This part holds twelve sprung feelers round a hose in a pipe tool. Datum is the rear face of a steel ring, 54.9 mm across and 7 long, that closes it from the front.

Every 30° from 0°, a feeler 7 mm wide turns on a tangential pin, 2 x 12 mm, centred 24 mm from the axis and 1 mm behind the datum. It points backward and swings from 10 to 68° off the axis. Its heel sweeps 5.5 mm round the pin, ahead of the datum too, where the ring has slots 7.2 mm wide and 4 deep for heel and spring; their floors stop the heel at both ends of the swing. The pins must have no play. Each feeler's spring is 9 mm across and rests a leg on a surface 16.5 mm from the axis.

Three M3 screws enter from behind, on a 14 mm radius at 45, 165 and 285°. A 2 mm dowel stands 3.5 mm out of the ring at 105° on that radius. For service the part slides back over a 22 mm ferrule. Keep it within 70 mm across and light, in seawater; 120 a year.

To stay light it is 6061-T6, turned and milled, and anodised against seawater. Where the steel ring, pins, screws or spring legs, or the brass feelers, break that coat, the aluminium corrodes fast: grease these faces at assembly, rinse the part in fresh water after each run, and look for pits whenever it is off. The outside is 62 mm, tapering to 48 over the last 10 mm.

Twelve slots, 7.2 mm wide, give each feeler 0.1 mm a side. They are open outward and run from end to end, through the front lip too, for the swing, and their floor at 16.5 mm carries the spring legs. With 2.5 mm corners the thinnest web between slots is 2.7 mm.

Single pin holes would have to be drilled across the slots. One twelve-sided groove in the front face takes all the pins instead. It is 1.98 mm deep, so the ring pinches each 2 mm pin by 0.02.

A lip 4 mm long, bored to 55, centres the part on the ring. The screws and dowel fall between slots, and the heads sink 7 mm into the rear. Their 6 mm recesses leave only 0.5 mm to the slots beside them, clear of the screws' pull. The 22.3 mm bore passes the ferrule, so with three screws out everything slides back.

CAD program (CadQuery, mm):

```python
"""Crown. The datum, the ring's rear face, is at z = 28, and +z points to the rear.

With its three screws out it slides back along the hose, and frees every pin, spring and feeler.
"""

from math import cos, radians, sin
import cadquery as cq

M3_CLEAR = 3.4
M3_HEAD = 6
CROWN_Z = 24
PARTING_Z = 28
CROWN_END = 45
HUB_D = 55
CROWN_D, CROWN_TIP_D, CROWN_TAPER = 62, 48, 10
CROWN_BORE = 22.3
CROWN_MOUTH = 24
SCREW_Z = 38
FEELERS, SLOT_W, SLOT_FLOOR, SLOT_CORNER = 12, 7.2, 16.5, 2.5
SCREW_AT = 14
SCREW_ANGLES = (45, 165, 285)
DOWEL_ANGLE = 105
DOWEL_HOLE = 2.1
DOWEL_DEEP = 4
PIVOT_R = 24
GROOVE_W = 2.02
GROOVE_DEEP = 1.98


def polar(r, angle, centre=(0, 0)):
    return centre[0] + r * cos(radians(angle)), centre[1] + r * sin(radians(angle))


def corners(profile):
    """A profile of (diameter, z) or (diameter, z, chamfer) as plain (radius, z) corners."""
    plain, out = [cq.Vector(p[0] / 2, p[1]) for p in profile], []
    for k, (given, here) in enumerate(zip(profile, plain)):
        near = (plain[k - 1], plain[(k + 1) % len(plain)])
        out += [here + (n - here).normalized() * given[2] for n in near] if len(given) > 2 else [here]
    return [(p.x, p.y) for p in out]


CROWN_SCREWS, DOWEL_AT = [polar(SCREW_AT, a) for a in SCREW_ANGLES], polar(SCREW_AT, DOWEL_ANGLE)


def feeler_slots():
    return (
        cq.Workplane("XY", origin=(0, 0, CROWN_Z))
        .polarArray(SLOT_FLOOR + CROWN_D / 4, 0, 360, FEELERS)
        .rect(CROWN_D / 2, SLOT_W)
        .extrude(CROWN_END - CROWN_Z)
        .edges("|Z")
        .fillet(SLOT_CORNER)
    )


def flats(r):
    """The corners of a polygon with one flat, at radius r, square to each feeler."""
    half = 180 / FEELERS
    return [polar(r / cos(radians(half)), (2 * k + 1) * half) for k in range(FEELERS)]


def pin_groove():
    """One groove holds all twelve pivot pins."""
    return (
        cq.Workplane("XY", origin=(0, 0, PARTING_Z))
        .polyline(flats(PIVOT_R + GROOVE_W / 2))
        .close()
        .polyline(flats(PIVOT_R - GROOVE_W / 2))
        .close()
        .extrude(GROOVE_DEEP)
    )


CROWN = [(HUB_D, CROWN_Z, 0.4), (CROWN_D, CROWN_Z, 0.8), (CROWN_D, CROWN_END - CROWN_TAPER), (CROWN_TIP_D, CROWN_END),
         (CROWN_MOUTH, CROWN_END, 0.5), (CROWN_MOUTH, SCREW_Z), (CROWN_BORE, SCREW_Z), (CROWN_BORE, PARTING_Z, 0.5), (HUB_D, PARTING_Z)]

dowel_hole = (
    cq.Workplane("XY", origin=(0, 0, PARTING_Z))
    .moveTo(*DOWEL_AT)
    .circle(DOWEL_HOLE / 2)
    .extrude(DOWEL_DEEP)
)

crown = (
    cq.Workplane("XZ")
    .polyline(corners(CROWN))
    .close()
    .revolve(360, (0, 0, 0), (0, 1, 0))
    .cut(feeler_slots())
    .cut(pin_groove())
    .copyWorkplane(cq.Workplane("XY", origin=(0, 0, CROWN_END)))
    .pushPoints(CROWN_SCREWS)
    .cboreHole(M3_CLEAR, M3_HEAD, CROWN_END - SCREW_Z)
    .cut(dowel_hole)
)

result = crown
```
